This lid closes a patch panel 442 mm wide and must come off by hand, leaving no loose screws. Sizes in mm, from the panel's underside, front and middle.

It goes in from the rear under a lip, which is 9 deep with its underside at 19.9. At the rear there is a shelf with its top at 8. Two M3 thumb screws stand in it at 214.5 either side, 80.5 back; they have 6 mm collars and get loosened by one turn.

Three jack shields lie below, tops at 17.4, centred at 0 and 140 either side. Twelve springs on them, 15.9 and 47.6 either side of each shield's middle, push the lid up with about 0.7 N each and earth it, 5 back. A hand leaning on the lid mustn't flatten them. Cables leave over the shelf, up to 186 either side. The whole must pass a 450 opening. The cabinet is dry. We need 20,000 a year.

Galvanised steel, 0.8 thick, is stiff enough at the ends, where its sides are folded down, and brings its own earth surface: only the outside is powder coated, so the springs rub on zinc. Outside the sides it is 444.6 wide.

The top lies at 19.8, just under the lip, and the springs hold it there. Fifteen ribs pressed 1.3 deep near the front edge end 0.3 above the shields, and a hand on the lid meets these before the springs can take a set. Each shield has five, all 8 long, at its middle and at 31.75 and 57 either side, so every spring has a rib on both sides. A single rib 16 long over each middle leaves 124 free: midway, 50 N bends the lid by about 3.1, and by 2.6 at the outer springs, which stand only 1.6 high and get flattened. Five leave 24 free at most, where 50 N bends even a strip only 24 deep by less than 0.1, so the springs go down by less than 0.4.

At the rear, two narrow risers step down to feet on the shelf, and leave the width between them open for cables. Each foot has a slot 3.4 wide, open to the front. The lid slides forward until the slots' ends meet the screws, which then clamp the feet. Loosened, the screws stay where they are.

The blank is pierced and ribbed flat, then folded on a brake, which saves a forming die.

The model, in FreeCAD:

```python
"""Cover."""

import math

import FreeCAD as App
import Part
from FreeCAD import Vector

FACE_H = 44.45 / 2 - 0.8
TRAY_T = 1.5
TRAY_W = 442
STEP_Y, SHELF_Z = 53, 8  # the raised rear shelf
BANKS = 3
BANK_PITCH = 140
COVER_T, COVER_R, COVER_GAP = 0.8, 0.8, 0.5
COVER_FRONT, COVER_REAR, COATS = 2.2, 74, 0.15  # springs hold it up against the lip, with only their coats between them
COVER_TOP = FACE_H - TRAY_T - COATS
COVER_W = TRAY_W + 2 * (COVER_GAP + COVER_T)
SKIRT_Z, SKIRT_REAR_Z, SKIRT_RAMP, SKIRT_R = 2.4, 6.8, 2, 1.5  # lower edge of the sides, before and beside the shelf
FOOT_X, FOOT_Y = 214.5, 80.5  # thumb screws
RISER_X, RISER_W, FOOT_W, FOOT_FRONT, FOOT_END, FOOT_R = 205, 5, 14.5, 77.5, 85.5, 1  # two feet hook round the loosened screws, which stop the cover
RIB_Y, RIB_L, RIB_W, RIB_PLAY = 6.5, 8, 1.6, 0.3  # ribs under the lip meet the shields before a hand on the cover can set their springs
RIB_X = (-57, -31.75, 0, 31.75, 57)  # from each shield's middle, on both sides of every spring
M3_CLEAR = 3.4
STANDOFF_H = 3
BOARD_T = 1.6
BOARD_TOP = STANDOFF_H + BOARD_T
JACK_H = 12.6
SHIELD_T = 0.2

X, Y, Z = Vector(1, 0, 0), Vector(0, 1, 0), Vector(0, 0, 1)


def row(count, pitch):
    return [(i - (count - 1) / 2) * pitch for i in range(count)]


BANK_X = row(BANKS, BANK_PITCH)
SPRING_H = COVER_TOP - COVER_T - (BOARD_TOP + JACK_H + SHIELD_T)
RIB_H = SPRING_H - RIB_PLAY
BEND_R = COVER_R + COVER_T  # outside radius of the bends


def edges_along(shape, axis):
    """The straight edges that run along an axis."""
    return [
        e for e in shape.Edges
        if (e.Vertexes[-1].Point - e.Vertexes[0].Point).cross(axis).Length < 1e-6
    ]


def bent_profile(corners):
    """A face from its square corners, each given with its bend radius."""
    bends = []
    for i, (corner, radius) in enumerate(corners):
        back = (corners[i - 1][0] - corner).normalize()
        ahead = (corners[(i + 1) % len(corners)][0] - corner).normalize()
        middle = corner + (back + ahead) * (radius * (1 - math.sqrt(0.5)))
        bends.append((corner + back * radius, middle, corner + ahead * radius))
    edges = []
    for i, (start, middle, end) in enumerate(bends):
        edges.append(Part.LineSegment(bends[i - 1][2], start).toShape())
        if corners[i][1]:
            edges.append(Part.Arc(start, middle, end).toShape())
    return Part.Face(Part.Wire(edges))


def ribs(z):
    """The tapered ribs, hanging down from height z."""
    end_x = (RIB_L - RIB_W) / 2
    narrow, wide = RIB_W / 2, RIB_W / 2 + RIB_H
    middle = Part.Face(Part.makePolygon([
        Vector(-end_x, -wide, 0),
        Vector(-end_x, wide, 0),
        Vector(-end_x, narrow, -RIB_H),
        Vector(-end_x, -narrow, -RIB_H),
        Vector(-end_x, -wide, 0),
    ])).extrude(X * (2 * end_x))
    end = Part.makeCone(narrow, wide, RIB_H, Vector(0, 0, -RIB_H), Z, 180)
    rib = middle.multiFuse([
        end.rotated(Vector(), Z, -90).translated(Vector(end_x, 0, 0)),
        end.rotated(Vector(), Z, 90).translated(Vector(-end_x, 0, 0)),
    ]).removeSplitter()
    return Part.makeCompound([
        rib.translated(Vector(bank + x, RIB_Y, z)) for bank in BANK_X for x in RIB_X
    ])


riser = bent_profile([
    (Vector(RISER_X, COVER_FRONT, COVER_TOP), 0),
    (Vector(RISER_X, COVER_REAR + BEND_R, COVER_TOP), BEND_R),
    (Vector(RISER_X, COVER_REAR + BEND_R, SHELF_Z + COVER_T), COVER_R),
    (Vector(RISER_X, FOOT_FRONT, SHELF_Z + COVER_T), 0),
    (Vector(RISER_X, FOOT_FRONT, SHELF_Z), 0),
    (Vector(RISER_X, COVER_REAR + COVER_R, SHELF_Z), BEND_R),
    (Vector(RISER_X, COVER_REAR + COVER_R, COVER_TOP - COVER_T), COVER_R),
    (Vector(RISER_X, COVER_FRONT, COVER_TOP - COVER_T), 0),
]).extrude(X * RISER_W)

foot = Part.makeBox(FOOT_W, FOOT_END - FOOT_FRONT, COVER_T, Vector(RISER_X, FOOT_FRONT, SHELF_Z))
foot = foot.cut(Part.makeBox(
    M3_CLEAR, FOOT_Y - FOOT_FRONT, COVER_T, Vector(FOOT_X - M3_CLEAR / 2, FOOT_FRONT, SHELF_Z)
))
foot = foot.cut(Part.makeCylinder(M3_CLEAR / 2, COVER_T, Vector(FOOT_X, FOOT_Y, SHELF_Z), Z, 180))
foot_corners = [
    e for e in edges_along(foot, Z)
    if e.CenterOfMass.y > FOOT_END - 0.1
    or (e.CenterOfMass.y < FOOT_FRONT + 0.1 and e.CenterOfMass.x > RISER_X + 0.1)
]
foot = foot.makeFillet(FOOT_R, foot_corners).fuse(riser)

skirt_cut = Part.Face(Part.makePolygon([
    Vector(-COVER_W, STEP_Y - SKIRT_RAMP, SKIRT_Z),
    Vector(-COVER_W, COVER_REAR, SKIRT_Z),
    Vector(-COVER_W, COVER_REAR, SKIRT_REAR_Z),
    Vector(-COVER_W, STEP_Y + SKIRT_RAMP, SKIRT_REAR_Z),
    Vector(-COVER_W, STEP_Y - SKIRT_RAMP, SKIRT_Z),
])).extrude(X * (2 * COVER_W))

outer_x = COVER_W / 2
inner_x = outer_x - COVER_T
cover = bent_profile([
    (Vector(-outer_x, COVER_FRONT, SKIRT_Z), 0),
    (Vector(-outer_x, COVER_FRONT, COVER_TOP), BEND_R),
    (Vector(outer_x, COVER_FRONT, COVER_TOP), BEND_R),
    (Vector(outer_x, COVER_FRONT, SKIRT_Z), 0),
    (Vector(inner_x, COVER_FRONT, SKIRT_Z), 0),
    (Vector(inner_x, COVER_FRONT, COVER_TOP - COVER_T), COVER_R),
    (Vector(-inner_x, COVER_FRONT, COVER_TOP - COVER_T), COVER_R),
    (Vector(-inner_x, COVER_FRONT, SKIRT_Z), 0),
]).extrude(Y * (COVER_REAR - COVER_FRONT))
cover = cover.cut(skirt_cut)
skirt_corners = [e for e in edges_along(cover, X) if e.CenterOfMass.z < SHELF_Z - COVER_T]
cover = cover.makeFillet(SKIRT_R, skirt_corners)
cover = cover.multiFuse([foot, foot.mirror(Vector(), X), ribs(COVER_TOP - COVER_T)])
cover = cover.cut(ribs(COVER_TOP)).removeSplitter()

result = cover
Part.show(result)
```
